This is the upright of an air-driven arm. It tilts back up to 27° on its foot and carries the boom at its top.

Heights are from the tilt axis. A Ø28 cross boss sits at 0, two Ø22 pin sleeves at 539 mm, and the boom's Ø16 axle at 639 mm. A keeper holds that axle. It lies on a 6 mm pad welded to your left wall, seen looking forward. Its two M5 screws, 22 mm apart and 12 mm above the axle, reach 1 mm into the wall. The foot stands in a fork 96 mm wide. The boom is 80 mm square and swings between your side walls, out to the front, from 23.5° below level to 27° above.

An air cylinder hangs from the sleeves inside you. It is Ø69 and ends 147 mm below its pin. Its Ø20 rod runs on to an anchor 117 mm behind the tilt axis and 71 mm below it.

Loads: 75 N m of forward bending and 60 N m of twist at every stop of the turning base. Keep it light. One a year.

Stock square tube, 90 × 90 × 2 in S235, fits the fork and leaves 86 mm inside for an 80 mm boom and a Ø69 cylinder. Full, its section modulus is about 20,000 mm³, so 75 N m gives 4 MPa. The openings decide the rest.

The front wall is milled away from 559 mm upward for the boom, with 25 mm corners at the notch's floor. The slanting cylinder pokes through the back wall, so a window there is 72 mm wide, a little over 2 mm clear on each side at full tilt.

That window opens the section just where 60 N m twists it. I taper it to 26 mm below and 34 mm above and blend the corners at 400 and 200 mm radius, to lead the stress round. I still estimate 151 MPa at the edges, to be tested, so they must be smooth.

The tube is sawn to 703 mm, milled and drilled. The axle's holes are reamed after welding.

The model, in FreeCAD:

```python
"""Column, with X forward and Z up. Z = 0 lies 241 mm below the tilt axis, which is at LEAN_Z."""

import math

import FreeCAD as App
import Part
from FreeCAD import Vector

SLIP = 0.2  # play of a tab or a welded boss in its hole
CLEAR = {4: 4.5, 5: 5.5, 6: 6.6, 8: 9, 10: 11}
LEAN_Z = 241
COLUMN, COLUMN_WALL, COLUMN_R = 90, 2, 3
COLUMN_LOW, COLUMN_TOP, SHOULDER_Z, LEAN_PIN_Z = 217, 920, 880, 780
NOTCH_Z, NOTCH_R = 800, 25  # its floor, with round corners, lies under the boom
SPARE_HOLE = (12, 855)
WINDOW_W, WINDOW_Z, WINDOW_BLENDS = 72, (600, 735), (400, 200)  # in the back wall, where it is widest
WINDOW_LOW, WINDOW_HIGH, WINDOW_R = (26, 478), (34, 802), 10  # width and height of its ends: it tapers, to lead the slew's torque round it
AXLE_D = 16
SLEEVE_D = 22
BOSS_D = 28
KEEPER = (36, 14)
KEEPER_EDGE = 5
KEEPER_SCREWS = 22
KEEPER_THREAD = 5
KEEPER_HOLES = [(side * KEEPER_SCREWS / 2, KEEPER_EDGE + KEEPER[1] / 2) for side in (1, -1)]  # from an axle's middle


def rounded(corners):
    """A face with round corners, each given as (point, radius)."""
    arcs = []
    for i, (point, radius) in enumerate(corners):
        back = (corners[i - 1][0] - point).normalize()
        ahead = (corners[(i + 1) % len(corners)][0] - point).normalize()
        half = back.getAngle(ahead) / 2
        reach = radius / math.tan(half)
        middle = (back + ahead).normalize() * (radius / math.sin(half) - radius)
        arcs.append((point + back * reach, point + middle, point + ahead * reach))
    edges = []
    for i, (start, middle, end) in enumerate(arcs):
        edges.append(Part.Arc(start, middle, end).toShape())
        edges.append(Part.LineSegment(end, arcs[(i + 1) % len(arcs)][0]).toShape())
    return Part.Face(Part.Wire(edges))


def bar(width, height, radius, low, length):
    x, y = width / 2, height / 2
    points = [(-x, -y), (x, -y), (x, y), (-x, y)]
    return rounded([(Vector(px, py, low), radius) for px, py in points]).extrude(Vector(0, 0, length))


def tube(width, height, wall, radius, low, length):
    outside = bar(width, height, radius, low, length)
    return outside.cut(bar(width - 2 * wall, height - 2 * wall, radius - wall, low, length))


def column_window():
    """The way of the lean cylinder and its tie rod through the back wall, as (y, z)."""
    widths = [WINDOW_LOW, *[(WINDOW_W, z) for z in WINDOW_Z], WINDOW_HIGH]
    radii = [WINDOW_R, *WINDOW_BLENDS, WINDOW_R]
    right = [(Vector(0, width / 2, z), r) for (width, z), r in zip(widths, radii)]
    left = [(Vector(0, -width / 2, z), r) for (width, z), r in zip(widths, radii)]
    return rounded(right + left[::-1])


def column_notch():
    """The boom's way through the front wall, as (y, z)."""
    y = COLUMN / 2 - COLUMN_WALL
    high = 2 * COLUMN_TOP - NOTCH_Z
    points = [(-y, NOTCH_Z), (y, NOTCH_Z), (y, high), (-y, high)]
    return rounded([(Vector(0, py, pz), NOTCH_R) for py, pz in points])


COLUMN_HOLES = ((0, LEAN_Z, BOSS_D + SLIP), (0, LEAN_PIN_Z, SLEEVE_D + SLIP), (0, SHOULDER_Z, AXLE_D), (*SPARE_HOLE, 5))

column = tube(COLUMN, COLUMN, COLUMN_WALL, COLUMN_R, COLUMN_LOW, COLUMN_TOP - COLUMN_LOW)
column = column.cut(column_notch().extrude(Vector(COLUMN, 0, 0)))
column = column.cut(column_window().extrude(Vector(-COLUMN, 0, 0)))
for x, z, d in COLUMN_HOLES:
    column = column.cut(Part.makeCylinder(d / 2, COLUMN, Vector(x, -COLUMN / 2, z), Vector(0, 1, 0)))
for x, over in KEEPER_HOLES:  # room for the screws' tips
    column = column.cut(Part.makeCylinder(CLEAR[KEEPER_THREAD] / 2, COLUMN, Vector(x, 0, SHOULDER_Z + over), Vector(0, 1, 0)))

result = column.removeSplitter()
Part.show(result)
```
